- Guides three return springs through a clutch pack and keeps them in place on the piston.
- Datum: the piston's front face. A recess there is 2 mm deep and 100.8 mm across its floor, with three 7 mm through holes on a radius of 45 mm, midway between the springs.
- Springs: 10 mm outside, 42 mm free, on a radius of 39 mm, 120 degrees apart. Each pushes the piston back with about 70 to 90 N.
- They rest on an end plate 30.1 mm ahead of the datum with the clutch open, 26.8 mm when closed and fully worn.
- The clutch plates have 22 mm windows around the springs.
- Oil passages in the piston, out to a radius of 25.3 mm, must stay open.
- Oil at -40 to 120 °C.
- 150,000 a year.

A 10 mm spring 42 mm long can bow sideways and rub on the plates' edges. Each one therefore runs in a tube, and one flat ring joins the three tubes so that they go in as a single piece.

The tubes are 26 mm long, which leaves 0.8 mm before the end plate even with the clutch fully worn. At 14.6 mm across they stay 3.7 mm clear of the windows. Their bores open from 10.6 to 11.1 mm toward the tip and their outsides narrow, which gives draft for the mould.

The ring is 2 mm thick and 100 mm across and fills the recess flush. Its 52 mm bore leaves the oil passages open. The springs press on it and hold it in, so three pegs in the piston's holes only have to stop it turning. The pegs are hollow, to keep the walls even.

I mould it in PA6-GF30, which stays stiff in hot oil.

The model, in FreeCAD:

```python
"""Spring carrier. Three tubes guide the springs through the plates; three hollow pegs key it to the piston."""

import math

import FreeCAD as App
import Part
from FreeCAD import Vector

CARRIER_D = 100
KEY_R = 45
KEY_D = 7
SPRING_R = 39
SPRING_D = 10
CARRIER_T = 2


def around(shape, r, start):
    """Three copies of a shape, evenly spaced on a radius."""
    angles = [math.radians(start + i * 120) for i in range(3)]
    return [shape.translated(Vector(r * math.cos(a), r * math.sin(a), 0)) for a in angles]


tube = Part.makeCone((SPRING_D + 4.1) / 2, (SPRING_D + 4.6) / 2, 26, Vector(0, 0, -26)).cut(
    Part.makeCone((SPRING_D + 1.1) / 2, (SPRING_D + 0.6) / 2, 26, Vector(0, 0, -26))
)
peg = Part.makeCone((KEY_D - 0.4) / 2, (KEY_D - 0.6) / 2, 4, Vector(0, 0, CARRIER_T))
bore = Part.makeCone(3.4 / 2, 3.2 / 2, CARRIER_T + 4)

carrier = Part.makeCylinder(CARRIER_D / 2, CARRIER_T).cut(Part.makeCylinder(52 / 2, CARRIER_T))
carrier = carrier.multiFuse(around(tube, SPRING_R, 0) + around(peg, KEY_R, 60))
carrier = carrier.cut(around(bore, KEY_R, 60)).removeSplitter()

result = carrier
Part.show(result)
```
